- Carries a six-axis arm on a therapy cart's frame, sloping 35°.
- Datum: middle of the plate, x across the cart.
- Two upright 6 mm supports run under it along the slope, centred at x = ±144 mm and 164 mm long.
- The arm's round foot sits on top, centred at x = -70 mm. Its 114 mm pot hangs down through the plate. Four M8 screws on a 132 mm circle, at 45° to the axes, reach 11.4 mm below the foot's flange. Two 6 mm dowels on the same circle, up and down the slope, locate it.
- Load: 200 N m of tilt in any direction and 260 N of weight.
- It sits high on a cart that can tip, so spare weight matters.
- 120 a year.

Twelve millimetres of S235 lets the M8 screws thread straight into the plate, with 11.4 mm engaged and no loose nuts under a sloping roof. The outline is 300 x 164 mm, so it covers both supports with 3 mm to spare outside them for the weld.

The laser cuts the outline, a 116 mm hole that clears the foot's pot by 1 mm all round, and a 110 x 104 mm window beside it. The window saves about 1 kg high up. It leaves two strips 30 mm wide. Treating the plate as simply supported, about 83 N m reaches them, and 83,000 / (60 x 12² / 6) is 58 MPa, well below the steel's 235.

The screw and dowel holes are drilled in one jig, then tapped and reamed, because their positions relative to each other set how the arm stands.

The model, in CadQuery:

```python
"""Mounting plate."""

import math
import cadquery as cq


def sin(degrees):
    return math.sin(math.radians(degrees))


def cos(degrees):
    return math.cos(math.radians(degrees))


def around(pcd, count, start=0):
    return [(pcd / 2 * cos(start + k * 360 / count), pcd / 2 * sin(start + k * 360 / count)) for k in range(count)]


PRESS = 0.02
MOUNT_W = 300
MOUNT_L = 164
MOUNT_T = 12
MOUNT_WINDOW, MOUNT_WINDOW_X = (110, 104, 20), 70  # saves weight high up, beside the arm
ARM_X = -70
FOOT_PCD = 132
FOOT_POT = 114
FOOT_DOWEL = 6

FOOT_BOLTS, FOOT_DOWELS = around(FOOT_PCD, 4, 45), around(FOOT_PCD, 2, 90)

window_w, window_l, window_r = MOUNT_WINDOW
window = (
    cq.Workplane("XY")
    .center(MOUNT_WINDOW_X, 0)
    .rect(window_w, window_l)
    .extrude(MOUNT_T)
    .edges("|Z")
    .fillet(window_r)
)

plate = (
    cq.Workplane("XY")
    .rect(MOUNT_W, MOUNT_L)
    .extrude(MOUNT_T)
    .edges("|Z")
    .fillet(3)
    .cut(window)
)

arm = cq.Workplane("XY", origin=(ARM_X, 0, 0))
plate = (
    plate
    .cut(arm.circle(FOOT_POT / 2 + 1).extrude(MOUNT_T))
    .cut(arm.pushPoints(FOOT_BOLTS).circle(8 / 2).extrude(MOUNT_T))
    .cut(arm.pushPoints(FOOT_DOWELS).circle((FOOT_DOWEL - PRESS) / 2).extrude(MOUNT_T))
)

result = plate
```
